- Closes the slot through which a dispenser hands out sachets, and opens by turning 80° inward and up.
- Datum: the hinge axis, horizontal, and the machine's middle.
- Slot: 177 mm wide, from 8.2 to 24.1 mm below the axis, in a drum-shaped skin of radius 182. The drum's axis is 80.3 mm above the hinge axis and 151 behind it.
- Shaft: 5 mm with two flats, 3.6 across. It turns the flap and is pushed in from the side.
- The shaft's bearings have their inner faces 54 mm from the middle, left and right.
- Sachets 74 mm wide pass through the middle when it is open.
- The side plates leave a free radius of 25.5 mm round the axis where the flap swings; at the rear it ends 15° above the horizontal.
- The drive may press its edge on an obstacle with up to 15 N.
- Visible from outside; kitchen air. Yearly: 3,000.

It is a long, narrow, visible strip that must not droop at its ends, moulded in PC-ABS.

The face is 175.8 mm wide and 15 high, which leaves 0.6 at each end and about 1.5 above and below. It is 2.2 thick, follows the drum, and lies 2.6 mm behind its skin. Its lower edge sweeps a radius of 23 mm, inside the free 25.5. With the flap open, the rib on its back reaches 13° above the horizontal at the rear, and clears the side plates by only 0.6 mm.

In the middle a block 28 mm wide stands 1.3 out of the face. Solid, it would make the face 3.5 thick and sink there, so it is hollowed from behind by 1.3, which leaves 2.2. A rim of 2 stays round the hollow, and the rib on the back runs on through it.

Four lugs hold the shaft, in pairs 43.5 and 51.8 mm from the middle. The inner ones leave 4.5 mm beside a sachet, and the outer ones run 0.2 mm from the bearings. Their bores copy the shaft's flats, so no screw is needed.

The ends overhang the lugs by 34 mm. A rib along the back, 1.3 thick and 3.7 deep, makes them about four times as stiff.

Behind the face the lugs and the rib are only 1.3 mm thick, 0.6 of the face, to lessen sink marks; at 1.5, two thirds of it, faint marks might show. The lugs grow to 4 at the shaft. Two slides form the bores.

CAD program (CadQuery, mm):

```python
"""Outlet flap, shut. The origin is on the drum's axis, in the machine's middle; Z points out through the flap, 32 degrees below the horizontal, and Y up along it.
The hinge axis, the brief's datum, lies at Y 11.9, Z 170.6."""

import math
import cadquery as cq


def sin(a):
    return math.sin(math.radians(a))


def cos(a):
    return math.cos(math.radians(a))


def tan(a):
    return math.tan(math.radians(a))


def step(point, angle, length):
    return point[0] + length * cos(angle), point[1] + length * sin(angle)


def bearing(a, b):
    return math.degrees(math.atan2(b[1] - a[1], b[0] - a[0]))


DRUM_Z = 191
FLAP_PULL = -32
DRAFT = 0.6


def polar(angle, r):
    return -r * cos(angle), DRUM_Z + r * sin(angle)


OUTLET_X = 88.5
FLAP_R, FLAP_T, FLAP_FROM, FLAP_TO, FLAP_BLOCK, FLAP_OPEN = 179.4, 2.2, -35, -30.2, 28, 80
FLAP_HINGE, FLAP_LUGS, FLAP_LUG_W, FLAP_WEB, FLAP_SHAFT_D, FLAP_FLATS = (-28, 171), (43.5, 51.8), 4, 1.3, 5, 3.6
FLAP_EYE, FLAP_LUG_BACK = FLAP_SHAFT_D / 2 + 2.4, 0.3  # a lug's radius, and how far behind the flap's edge it begins
FLAP_AT, FLAP_MOTOR_WAY, FLAP_SPAN = polar(*FLAP_HINGE), 40, 30
FLAP_MOTOR = step(FLAP_AT, FLAP_MOTOR_WAY, FLAP_SPAN)
CRANK_R = FLAP_SPAN * sin(FLAP_OPEN / 2)
CRANK_PAST = 5
CRANK_WAY = FLAP_MOTOR_WAY - 90 - FLAP_OPEN / 2 + CRANK_PAST
CRANK_PIN_AT = step(FLAP_MOTOR, CRANK_WAY, CRANK_R)
LEVER_WAY = bearing(FLAP_AT, CRANK_PIN_AT)


def on_panel(angle, r, pull):
    return r * sin(angle - pull), r * cos(angle - pull)


def on_arc(y, r):
    """The point (y, z) at that height on a circle round the drum's axis."""
    return y, math.sqrt(r**2 - y**2)


def pad(at, size, z0, z1, draft=DRAFT, corner=0):
    """A rectangular pad of that size at z0, which narrows toward z1 by its draft."""
    less = abs(z1 - z0) * tan(draft)
    start = cq.Sketch().rect(*size)
    end = cq.Sketch().rect(size[0] - 2 * less, size[1] - 2 * less)
    if corner:
        start = start.vertices().fillet(corner).reset()
        end = end.vertices().fillet(corner).reset()
    return (
        cq.Workplane("XY", origin=(*at, z0))
        .placeSketch(start, end.moved(cq.Location(cq.Vector(0, 0, z1 - z0))))
        .loft(ruled=True)
    )


def two_flats(d, flats, x):
    """A round bar along X with two flats, which look to +Y and -Y."""
    return cq.Workplane("YZ").circle(d / 2).extrude(x, both=True).intersect(cq.Workplane("XY").box(2 * x, 2 * d, flats))


pull, x, eye = FLAP_PULL, OUTLET_X - 0.6, FLAP_EYE
hinge = on_panel(*FLAP_HINGE, pull)
low, top = (on_panel(a, FLAP_R, pull)[0] for a in (FLAP_FROM, FLAP_TO))
inside = FLAP_R - FLAP_T

flap = (
    cq.Workplane("YZ")
    .moveTo(*on_arc(low, FLAP_R))
    .threePointArc((0, FLAP_R), on_arc(top, FLAP_R))
    .lineTo(*on_arc(top, inside))
    .threePointArc((0, inside), on_arc(low, inside))
    .close()
    .extrude(x, both=True)
)
flap = flap.union(pad((0, (low + top) / 2), (FLAP_BLOCK, top - low - 0.6), FLAP_R - 1, FLAP_R + 1.3, 8, 0.8))
flap = flap.cut(pad((0, (low + top) / 2), (FLAP_BLOCK - 4, top - low - 4), inside - 1, FLAP_R + 1.3 - FLAP_T, 1, 0.8))  # hollow behind the block, so that it doesn't sink
flap = flap.union(pad((0, low + 4), (2 * x - 8, FLAP_WEB), FLAP_R - 0.8, FLAP_R - 6, 1))  # rib, rooted in the hollow's floor too

web = [
    (low + 5, FLAP_R - 1.2),
    (top, FLAP_R - 1.2),
    on_arc(top, inside),  # the slant from the flap's upper inside edge to its lugs
    (top + FLAP_LUG_BACK, hinge[1] + eye),
    (hinge[0], hinge[1] + eye),
    (hinge[0], hinge[1] - eye),
    (hinge[0] - 3, hinge[1] - eye),
]
for middle in [side * at for side in (-1, 1) for at in FLAP_LUGS]:  # lugs on the shaft's flats
    plane = cq.Workplane("YZ", origin=(middle, 0, 0))
    lug = plane.polyline(web).close().extrude(3, both=True)
    lug = lug.union(cq.Workplane("YZ", origin=(middle, *hinge)).circle(eye).extrude(3, both=True))
    flap = flap.union(lug.intersect(pad((middle, 0), (FLAP_WEB, 60), FLAP_R, 160)))  # thinner behind the face, to lessen the sink
    flap = flap.union(lug.intersect(pad((middle, top + FLAP_LUG_BACK + 15), (FLAP_LUG_W, 30), FLAP_R, 160)))

bore = (
    two_flats(FLAP_SHAFT_D + 0.1, FLAP_FLATS + 0.05, x)
    .rotate((0, 0, 0), (1, 0, 0), LEVER_WAY - (90 - pull))
    .translate((0, *hinge))
)
result = flap.cut(bore)
```
